- Closes the front of a vane motor's cylinder and holds the rotor's front bearing and seal.
- Datum: the face toward the rotor. Angles count from a 2.5 mm dowel at radius 14.25, which passes right through.
- Rotor: 23 mm in diameter, with vanes, up to 15,500 rpm, 0.05 mm from the datum. A 10.5 mm spacer on its shaft reaches 4 mm in.
- Cylinder: 26.5 mm bore, its axis 1.69 mm from the rotor's, away from the dowel.
- Bearing 8 x 22 x 7, then a shaft seal 8 x 22 x 4.
- Housing: 34 mm bore; a shoulder 12 mm from the datum, with a 26 mm hole 3.8 mm deep beyond it.
- Supply air fills the chamber between 34° and 86° on either side, depending on direction. It must also get under the vanes there; at 60° their slots are open from radius 6.3 to 7.3.
- Leakage must leave before the bearing, through 2 mm housing holes at ±160°, 2.1 mm from the datum.
- 7 bar, oiled air; 300 a year.

Vane ends sweep this face at high speed with 0.05 mm to spare, so it must be hard and flat: 16MnCr5, turned, milled, case-hardened and ground.

Bearing and seal share one 22 mm bore. Behind a 4 mm web, which sets the bearing's place, and with 0.5 mm between them, they bring the depth to 15.5 mm. Only 12 mm lie ahead of the shoulder, so a 25.5 mm nose carries the bore 3.5 mm into the housing's hole. The web's 10.7 mm hole leaves only 0.1 mm round the spacer, to throttle leakage, and two 2 mm radial drains lead off what gets through.

Two arc grooves at radius 7.25, 1.6 wide and 1 mm deep, bring air under the vanes, one for each direction. Each is fed by a slanting groove from the chamber, running from 44° to 76°. A radial feed would line up with a vane, whose end could slide into it; across the slant it always rests on a land.

The part in build123d (millimetres):

```python
"""Front plate."""

import math
from build123d import *

EDGE = 0.3  # broken edges, small lead-ins
LEAD = 0.5  # lead-in of seats and spigots
LIGHT_PRESS = 0.006  # of the bearing in its seat
UNDERCUT = 0.4
CARTRIDGE_D, CARTRIDGE_PLAY = 34, 0.03
SEAL_NOSE_D, SEAL_NOSE_L, PLATE_LEAD = 25.5, 3.5, 1
SEAL_W, SEAL_CLEAR = 4, 0.5  # rotary shaft seal 8 x 22 x 4, in the front bearing's bore
FRONT_BEARING = (8, 22, 7, 12.5)  # 608-2Z, C3 play for its two tight seats
REAR_BEARING = (6, 19, 6, 10.2)  # 626-2Z, C3
FRONT_WEB, REAR_WEB, SEAT_RELIEF_L = 4, 3, 1.1
SHIELD_ROOM, WEB_LIP = 3.5, 2.5  # a pocket's floor bears on the outer ring only
ROTOR_SPACER_WALL, ROTOR_SPACER_PLAY = 1.25, 0.2
KIDNEY_R = 13.25
KIDNEY_W = 4.5
KIDNEY_SPAN = 32
INLET_ANGLE = 60
LIFT_R, LIFT_W, LIFT_SPAN, LIFT_DEPTH = 7.25, 1.6, 50, 1  # grooves that lead air under the vanes
DRAIN_D, DRAIN_AT, DRAIN_ANGLE = 2, 2.1, 160  # two holes, so far from the front plate's running face and from the dowel
DOWEL_D = 2.5
DOWEL_R = 14.25
DOWEL_PLAY = 0.1
FRONT_PLATE_T, REAR_PLATE_T = FRONT_WEB + FRONT_BEARING[2] + SEAL_CLEAR + SEAL_W, REAR_WEB + REAR_BEARING[2]
PLATE_D = CARTRIDGE_D - CARTRIDGE_PLAY


def section(outline):
    """Half section of a turned piece."""
    with BuildSketch(Plane.XZ) as half:
        Polygon(*[(d / 2, z) for d, z in outline], align=None)
    return half.sketch


def land(d, start, end, front=0.0, rear=0.0):
    """A diameter from start to end with a chamfer at either end; a bore's chamfers are negative."""
    return ([(d - 2 * front, start), (d, start + abs(front))] if front else [(d, start)]) + ([(d, end - abs(rear)), (d - 2 * rear, end)] if rear else [(d, end)])


def polar(r, degrees):
    return r * math.cos(math.radians(degrees)), r * math.sin(math.radians(degrees))


def radial_hole(d, z, angle, inner, outer):
    """What a drill takes between two diameters, on its way to the axis."""
    with BuildPart(mode=Mode.PRIVATE) as hole:
        with Locations((0, 0, z)), PolarLocations(inner / 2, 1, angle):
            Cylinder(d / 2, (outer - inner) / 2, rotation=(0, 90, 0), align=(Align.CENTER, Align.CENTER, Align.MIN))
    return hole.part


def kidneys(z, radius=KIDNEY_R, width=KIDNEY_W, span=KIDNEY_SPAN):
    """An arc slot on each side of the dowel (+x): one for each way of running."""
    with BuildSketch(Plane.XY.offset(z)) as slots:
        for way in (1, -1):
            with BuildLine(mode=Mode.PRIVATE) as arc:
                CenterArc((0, 0), radius, way * INLET_ANGLE - span / 2, span)
            SlotArc(arc.wire(), width)
    return slots.sketch


def plate_inside(bearing, web, thickness):
    """An end plate's bore, from its running face at z = 0."""
    bore, outside, _, _ = bearing
    return (
        land(bore + 2 * ROTOR_SPACER_WALL + ROTOR_SPACER_PLAY, 0, WEB_LIP, -EDGE)
        + land(outside - SHIELD_ROOM, WEB_LIP, web)
        + land(outside + UNDERCUT, web, web + SEAT_RELIEF_L)
        + land(outside - LIGHT_PRESS, web + SEAT_RELIEF_L, thickness, rear=-LEAD))


PLATE_SHOULDER = FRONT_PLATE_T - SEAL_NOSE_L
FRONT_PLATE = (land(PLATE_D, 0, PLATE_SHOULDER, EDGE, PLATE_LEAD) + land(SEAL_NOSE_D, PLATE_SHOULDER, FRONT_PLATE_T, rear=EDGE), plate_inside(FRONT_BEARING, FRONT_WEB, FRONT_PLATE_T))
FEEDS = [(Vector(*polar(LIFT_R, way * (INLET_ANGLE - KIDNEY_SPAN / 2))), Vector(*polar(KIDNEY_R, way * (INLET_ANGLE + KIDNEY_SPAN / 2)))) for way in (1, -1)]


def end_plate(outside, inside, ported):
    with BuildPart() as plate:
        revolve(section(outside + inside[::-1]), Axis.Z)
        extrude(kidneys(0, LIFT_R, LIFT_W, LIFT_SPAN), LIFT_DEPTH, dir=(0, 0, 1), mode=Mode.SUBTRACT)
        with BuildSketch():
            for inner, outer in FEEDS:
                SlotCenterPoint((inner + outer) / 2, outer, LIFT_W)
        extrude(amount=LIFT_DEPTH, mode=Mode.SUBTRACT)
        if ported:
            extrude(kidneys(0), REAR_PLATE_T, dir=(0, 0, 1), mode=Mode.SUBTRACT)
        else:  # what leaks past the rotor's face is drained before it reaches bearing and seal
            for way in (1, -1):
                add(radial_hole(DRAIN_D, DRAIN_AT, way * DRAIN_ANGLE, FRONT_BEARING[0], CARTRIDGE_D), mode=Mode.SUBTRACT)
        with Locations((DOWEL_R, 0)):
            Hole((DOWEL_D + DOWEL_PLAY) / 2)
    return plate.part


result = end_plate(*FRONT_PLATE, False)
```
